- Two of these side walls hold the arc splitter plates of one breaker pole and insulate them from one another.
- Datum: u from the breaker's lower end, h from the panel.
- 23 steel plates have tabs 10 mm long and 1 mm thick, centred from u = 136, h = 24 to u = 130.5, h = 79 in equal steps of 2.5 mm in h.
- An upper runner has a tab of 10 × 1.5 mm at u = 137.5, h = 81.75. An insulating shield has the same size of tab at u = 127, h = 19.85.
- The inner face lies 12 mm from the pole's centre line, and case guides begin at 14.15 mm.
- The case floor is at h = 4 and hold-down ribs at h = 86.1. A barrier ends at u = 110.6; a vent plate starts at u = 146.6.
- Screw bosses fill u = 112 to 119 above h = 80.
- Arcs and hot gas pass between the walls.
- 200,000 a year are needed.

The cheek must hold 25 pieces at exact heights and still insulate beside an arc. Vulcanised fibre doesn't melt there, and a flat sheet with slots can be die cut in one stroke.

- **Thickness:** 2 mm fills the space up to the case guides, less 0.15 mm.
- **Height:** from h = 4 to 85.5, it stands on the floor and has 0.6 mm under the hold-down ribs, so the stack can lift no further than that. Fibre grows by about 0.5% in damp air: 0.4 mm over the 81.5 mm, which leaves 0.2 mm. With a gap of only 0.1 mm, the wall would push 0.3 mm into the ribs and strain the cover.
- **Length:** 35.6 mm fits between barrier and vent plate, which keeps the gas on its way to the vent.
- **Slots:** each is 0.3 mm longer and 0.15 mm higher than its tab. The 2.5 mm pitch then leaves webs of 1.35 mm between plates.
- **Step:** the upper corner is cut away down to h = 79.4 and back to u = 120, to clear the screw bosses.

The slots are plain and go right through, so one shape serves on either side of the stack.

CAD program (CadQuery, mm):

```python
"""Chute cheek."""

import cadquery as cq

LENGTH = 180
FLOOR = 4
ROOM_END = 33
PLATES = 23
PLATE_T = 1
PLATE_PITCH = 2.5
STAGGER = 0.25
CHEEK_T = 2
CHEEK_H = 85.5  # 0.6 under the hold-down ribs, as the fibre grows in damp air
PLATE_AT = [(136 - STAGGER * i, 24 + PLATE_PITCH * i) for i in range(PLATES)]
TAB_W = 10
BARRIER_U = 109
BARRIER_T = 2
HORN_AT = (137.5, 81.75)
SHIELD_AT = (127, 19.85)
SHIELD_T = 1.5
STEEL = 1.5

front, back = BARRIER_U + BARRIER_T / 2 + 0.7, LENGTH - ROOM_END - 0.7

result = (
    cq.Workplane("XY")
    .polyline([(front, FLOOR), (back, FLOOR), (back, CHEEK_H), (120, CHEEK_H), (120, 79.4), (front, 79.4)])
    .close()
    .extrude(CHEEK_T / 2, both=True)
    .edges("|Z")
    .fillet(1)
    .faces(">Z")
    .workplane(origin=(0, 0, 0))
    .pushPoints(PLATE_AT)
    .rect(TAB_W + 0.3, PLATE_T + 0.15)
    .cutThruAll()
    .pushPoints([HORN_AT])
    .rect(TAB_W + 0.3, STEEL + 0.15)
    .cutThruAll()
    .pushPoints([SHIELD_AT])
    .rect(TAB_W + 0.3, SHIELD_T + 0.15)
    .cutThruAll()
)
```
